One end of every powered conveyor roller needs a piece that joins tube, belt and bearing. From the end of the roller's tube, which is 57.15 mm outside with a 3 mm wall, a flat belt 24 mm wide and 2.5 mm thick runs centred at 22 mm, and a ball bearing with a 20 mm bore occupies 41 to 72 mm, its middle at 59 mm. The belt must turn the roller without touching the sacks that lie on it. A sack puts 250 N on this end, and the belt pulls down with up to 3 kN if the conveyor jams. Fourteen rollers a machine make 840 pieces a year.

One turned piece does all three jobs, so tube, belt seat and bearing stub share one axis. It is mild steel, because it is welded to the tube.

A spigot 12 mm long enters the tube with 0.1 mm of play on each side and centres the plug. Next comes a collar as large as the tube, 8 mm long, which guides the belt's inner edge. The belt's seat is 50 mm in diameter and 29.9 mm long. With the belt on, it measures 55 mm, which stays 1 mm below the roller's surface, clear of the sacks.

A short 28 mm step ends in a shoulder for the bearing's inner ring. The stub is 19.98 mm and slides into the bearing. With about 3.1 kN at the bearing's middle, 18 mm from the shoulder, it bends with 56 N·m, or 71 MPa.

The stub and the belt's seat are turned in one chucking, so the belt runs true to the bearing.

The part in CadQuery (millimetres):

```python
"""Drive plug."""

import cadquery as cq

T3 = 3.04
GAP = 0.1  # between the shoulder and the bearing's inner ring
ROLLER_D = 57.15
ROLLER_WALL = 3
ROLLER_TUBE, PLUG_SUNK, STUB_D, STUB_END = (-290, 258), 12, 20, 331
SIDE_X = 335
SIDE_IN = SIDE_X - T3
HOUSING_H = 15
HOUSING_X = SIDE_IN - HOUSING_H
SHOULDER_X = HOUSING_X - 18
BELT_X = 268
BELT_SEAT_D = 50


def turned(*profile):
    """Revolves (radius, z) points about z."""
    return cq.Workplane("XZ").polyline(profile).close().revolve(360, (0, 0, 0), (0, 1, 0))


def roller_plug(tube_end, belt_seat):
    """Its flange bears on the tube at z = 0."""
    spigot = ROLLER_D / 2 - ROLLER_WALL - 0.1
    stub = STUB_D / 2 - 0.01
    shoulder = SHOULDER_X - GAP - tube_end
    end = STUB_END - tube_end
    if belt_seat:
        seat = BELT_X - 2 - tube_end
        middle = [
            (ROLLER_D / 2, seat),
            (BELT_SEAT_D / 2, seat),
            (BELT_SEAT_D / 2, shoulder - 3),
            (14, shoulder - 3),
        ]
    else:
        middle = [(ROLLER_D / 2, shoulder - 3), (14, shoulder - 3)]
    return turned(
        (0, -PLUG_SUNK),
        (spigot - 1, -PLUG_SUNK),
        (spigot, 1 - PLUG_SUNK),
        (spigot, 0),
        (ROLLER_D / 2, 0),
        *middle,
        (14, shoulder),
        (stub, shoulder),
        (stub, end - 1),
        (stub - 1, end),
        (0, end),
    )


def make_drive_plug():
    return roller_plug(ROLLER_TUBE[1], True)


result = make_drive_plug()
```
